To set a robot's base axis to zero, a teacher lines up a mark on the turret with a 2 mm wide notch in a fixed block below; this piece is the mark. It sits on a flat pad 213 mm from the turning axis, where the pad has two M3 tapped holes, 12 mm apart and 24 mm above the turret's lower edge. A 2 mm thick cover on the same pad leaves an opening 28 mm wide, from 14 to 33 mm above that edge. The notch's upper end lies 26 mm below the edge, in a face 206 mm from the axis. The piece carries no load but is touched and wiped. 500 a year are wanted, and it must be adjustable by a hair when the robot is first set.

A small flat plate with a tooth on its lower edge will do, laser-cut from DC01. Blackening sets it off against a light turret.

The plate is 24 mm wide, which leaves 2 mm each side in the cover's opening. At 3 mm thick it stands 1 mm proud of the cover, so its edge is easy to see. The tooth is 4 mm wide and 3 mm high, and its tip ends level with the opening's lower edge.

Adjustment comes from the screw holes. At 3.4 mm on M3 screws they let the plate shift 0.2 mm either way, and at 213 mm radius that is 0.05°.

The tip stays 40 mm above the notch, and the plate's front stands 10 mm in front of the notched face, so the eye has to be held square to it: from 5° to one side the mark seems to be 0.9 mm off, or 0.2°. This mark is good for finding zero, while a fine setting would need a pin.

The part in CadQuery (millimetres):

```python
"""Pointer, seen from the front. y is the height above the underside of the robot's foot: the turret's lower edge is at y = 212.
The back of the plate, which lies on the pad, is at z = 0."""

import cadquery as cq

POINTER_SCREWS = [(-6, 236), (6, 236)]
POINTER = [(-12, 229), (-2, 229), (0, 226), (2, 229), (12, 229), (12, 243), (-12, 243)]

result = (
    cq.Workplane("XY")
    .polyline(POINTER)
    .close()
    .pushPoints(POINTER_SCREWS)
    .circle(3.4 / 2)
    .extrude(3)
    .edges("|Z and (<X or >X)")
    .fillet(1)
)
```
